When the robot backs into its dock, two sprung pins touch two copper bars at its tail. Your part holds these bars and insulates them from the steel frame.

The datum is midway between the bars, on the frame plate's rear face. The plate has two M5 threads at ±50, level with the datum. The bars lie level, 12.5 above and below it. Each is 84 × 12 × 3 and held by two 3 mm thread-forming screws, 64 apart, that go 7 mm into your part. The bars' outer faces must stand at least 16 mm behind the plate.

One thing is in the way: the round head of an axle pin, 28 across, stands 5.3 proud of the plate, 18.5 above the datum. It must stay free.

The bars carry 28 V and 15 A in spray and salt. 20 a year.

The part has to insulate, take screws and reach over a pin head. I print it solid in PA12, which does all three without a tool at this volume.

It is a plate 116 × 52 × 15 mm. With 3 mm bars, the contact faces stand 18 mm behind the frame. Two 5.5 mm holes at ±50 take the mounting screws, outside the bars' ends, so the block comes off with the bars still on it.

The pin's head lies right behind the upper bar. A round pocket, 32 across and 7 deep, gives it 2 mm all round and 1.7 mm behind. That leaves 8 mm of nylon between the head and live copper.

The bars' screws cut their own threads in 2.3 mm holes, 9 deep. These stop 6 mm short of the frame's plate, so no screw can make it live.

The part in FreeCAD (millimetres):

```python
"""Contact block."""

import FreeCAD as App
import Part
from FreeCAD import Vector

BEAM_Z = 174
CONTACT_Z = (143, 168)
CONTACT_PITCH = 64
CONTACT_BLOCK, CONTACT_BLOCK_PITCH = (116, 52, 15), 100
CLEAR = {3: 3.4, 4: 4.5, 5: 5.5, 6: 6.6}
SIDES = (1, -1)


def corners(a, b):
    """The corners of a rectangle a by b about the origin; two points if one side is 0."""
    return list(dict.fromkeys((x * a / 2, y * b / 2) for x in SIDES for y in SIDES))


CONTACT_MIDDLE = sum(CONTACT_Z) / 2
CONTACT_SCREWS = [(x, z - CONTACT_MIDDLE) for z in CONTACT_Z for x, _ in corners(CONTACT_PITCH, 0)]

length, width, height = CONTACT_BLOCK
block = Part.makeBox(length, width, height, Vector(-length / 2, -width / 2, 0))
block = block.makeFillet(5, [e for e in block.Edges if e.BoundBox.ZLength > height / 2])

cuts = [Part.makeCylinder(CLEAR[5] / 2, height, Vector(x, y, 0)) for x, y in corners(CONTACT_BLOCK_PITCH, 0)]
cuts.append(Part.makeCylinder(16, 7, Vector(0, BEAM_Z - CONTACT_MIDDLE, 0)))  # room for the rocker pin's head
for x, y in CONTACT_SCREWS:
    cuts.append(Part.makeCylinder(1.15, 9, Vector(x, y, height), Vector(0, 0, -1)))

result = block.cut(cuts).removeSplitter()
Part.show(result)
```
